The contractor opens this cap at every refill, often in wet gloves. It closes a filler neck on a drone's spray tank.

Datum is the top face of the neck, which is HDPE with an M52 x 2 outside thread. The thread runs from the top down to 17 mm below it, and the tank's surface is at 23 mm. A soft foam ring, 51.5 mm outside and 41.5 mm inside, lies on the top face and is 2 mm thick when squeezed.

As the pump draws liquid, air has to enter. A bought rubber valve does this; it snaps into a 4 mm hole in a 3 mm wall and sits in the middle of the cap.

The tank isn't under pressure, but it tilts and slops in flight. Expect pesticides, sun and 0 to 30 °C. Annual quantity 400.

Chemicals point to HDPE, the same plastic as the neck. Plain HDPE turns brittle in the sun, so the bar has to be a UV-stabilised grade. At 400 a year it is turned from bar, thread included, which saves a mould with an unscrewing core.

The top is 3 mm thick with a plain 4 mm hole, as the vent valve needs. The skirt reaches 20 mm below the sealing face. With the foam squeezed to 2 mm it ends 18 mm below the neck's top, 5 mm clear of the tank, and about 15 mm of thread is engaged. A 4 mm relief above the thread lets the tool run out and gives the foam a flat face right to its edge.

The cap is 60 mm across, a 4 mm wall outside the thread, which suits a whole hand. Twelve flutes are plunged into the rim with an 8 mm cutter, 1.4 mm deep, for grip in wet gloves. They leave 2.6 mm of wall outside the thread and 2.4 mm at the relief, and stop 7 mm above the lower edge, where an unbroken ring keeps the skirt round.

CAD program (build123d, mm):

```python
"""Filler cap."""

from build123d import *

NECK_D = 52
RELIEF_L = 4
CAP_WALL = 4
CAP_DEPTH = 20
CAP_TOP = 3
VENT_D = 4
FLUTES, FLUTE_D, FLUTE_DEPTH, FLUTE_L = 12, 8, 1.4, 16
HIGH = (Align.CENTER, Align.CENTER, Align.MAX)
CUT = Mode.SUBTRACT


def spun(profile):
    """A solid of revolution about z from (radius, height) corners."""
    with BuildPart() as part:
        with BuildSketch(Plane.XZ):
            Polygon(*profile, align=None)
        revolve(axis=Axis.Z)
    return part.part


def cap(neck, depth, top, hole):
    """Open toward -z; z = 0 is the face that bears on the gasket."""
    r, relief = neck / 2 + CAP_WALL, neck / 2 + 0.2
    return spun([(hole / 2, 0), (relief, 0), (relief, -RELIEF_L), (neck / 2, -RELIEF_L), (neck / 2, -depth), (r, -depth), (r, top - 1.5), (r - 1.5, top), (hole / 2, top)])


FLUTE_R = NECK_D / 2 + CAP_WALL + FLUTE_D / 2 - FLUTE_DEPTH

body = cap(NECK_D, CAP_DEPTH, CAP_TOP, VENT_D)
with BuildPart() as fluted:
    add(body)
    with Locations((0, 0, CAP_TOP)):
        with PolarLocations(FLUTE_R, FLUTES):
            Cylinder(FLUTE_D / 2, FLUTE_L, align=HIGH, mode=CUT)

result = fluted.part
```
